The drive of an underwater gripper needs a dry, pressure-proof housing that also carries the jaws. Datum: its front end.

- Ends at 0 and 184: plugs with 27.94 mm spigots, 10 mm long, their O-rings sealing in a 28 mm bore 5 to 7 mm inside. Flanges of 30.6 mm lie on the ends, each held by an M32 x 1 union nut.
- The front plug has a 2 mm key pin on its underside, centred 1.3 mm inside the front end, which sets the jaws upright.
- Inside: a 27.8 mm drive unit up to 110, then a 22 mm motor.
- Supports for 32 mm diameter at 69 to 79 and 148 to 168. A dog screw with a 3.5 mm tip enters from starboard at 162.5.
- Load: 150 N upward, 93 mm ahead of the front end.
- 1.5 MPa outside, sea water. 100 a year.

I start from 6061-T6 tube, 32 mm outside, bored to 28 mm and anodised. The 2 mm wall carries 1.5 x 16 / 2 = 12 MPa from the sea. The jaw load acts 162 mm ahead of the first support: 150 x 162 / 1,331 mm³ = 18 MPa.

Both ends carry an M32 x 1 thread, 8 mm long, cut into the full outside diameter, so the supports and the nuts share one size. Tapers inside both mouths lead the O-rings in.

The dog screw needs a seat, 3.6 mm wide and 1.2 mm deep. In a 2 mm wall it would leave 0.8 mm. Behind the drive unit only the 22 mm motor needs room, so from 113 to 172 mm the bore stays at 27 mm, and 1.3 mm remains under the seat.

A notch 2.1 mm wide and 2.6 mm deep in the front edge takes the key pin. The mouth is opened to 28.8 mm beyond the notch's depth, so the O-ring doesn't rub over its edges.

The model, in OpenSCAD:

```openscad
// Gripper tube.

$fn = 96;

AFT_BAR_Y = [154, 177];
CRADLE_Y = AFT_BAR_Y[0];
DOG_Y = CRADLE_Y + 14.5;  // the dog screw in the after support; sizes in _Y count from 6 mm ahead of the front end
DIMPLE = [3.6, 1.2];      // the dog screw's seat: diameter, depth
GRIP_D = 32;
GRIP_BORE = 28;
GRIP_TUBE_Y = 6;
GRIP_TUBE_L = 184;
COLLAR_L = 13;
KEY_NOTCH = [2.1, 2.6];
GEARMOTOR_Y = 116;
CHAMFER = 0.6;
eps = 0.01;

end = GRIP_TUBE_L;
run = COLLAR_L - 4;
mouth = GRIP_BORE + 0.8;

function groove(d, root, start, end) =
    [[d, start], [root, start], [root, end], [d, end]];

// A turned piece about Z, from the corners [diameter, z] of its half section.
module turned(corners) {
    rotate_extrude()
        polygon([for (c = corners) [c[0] / 2, c[1]]]);
}

module slot(length, width) {
    hull()
        for (y = [-1, 1])
            translate([0, y * (length - width) / 2])
                circle(d = width);
}

difference() {
    turned(concat(
        [[mouth, 0], [GRIP_D - 2 * CHAMFER, 0], [GRIP_D, CHAMFER]],
        groove(GRIP_D, GRIP_D - 1.4, run - 1, run + 0.5),
        groove(GRIP_D, GRIP_D - 1.4, end - run - 0.5, end - run + 1),
        [[GRIP_D, end - CHAMFER], [GRIP_D - 2 * CHAMFER, end],
         [GRIP_BORE + 1, end], [GRIP_BORE, end - 1.4]],
        groove(GRIP_BORE, GRIP_BORE - 1, end - 12, GEARMOTOR_Y - 3),
        [[GRIP_BORE, KEY_NOTCH[1] + 1.6], [mouth, KEY_NOTCH[1] + 0.2]]
    ));

    translate([GRIP_D / 2 - DIMPLE[1], 0, DOG_Y - GRIP_TUBE_Y])
        rotate([0, 90, 0])
            cylinder(d = DIMPLE[0], h = DIMPLE[1] + eps);

    // takes the front plug's key pin
    rotate([90, 0, 0])
        linear_extrude(GRIP_D)
            slot(2 * KEY_NOTCH[1], KEY_NOTCH[0]);
}
```
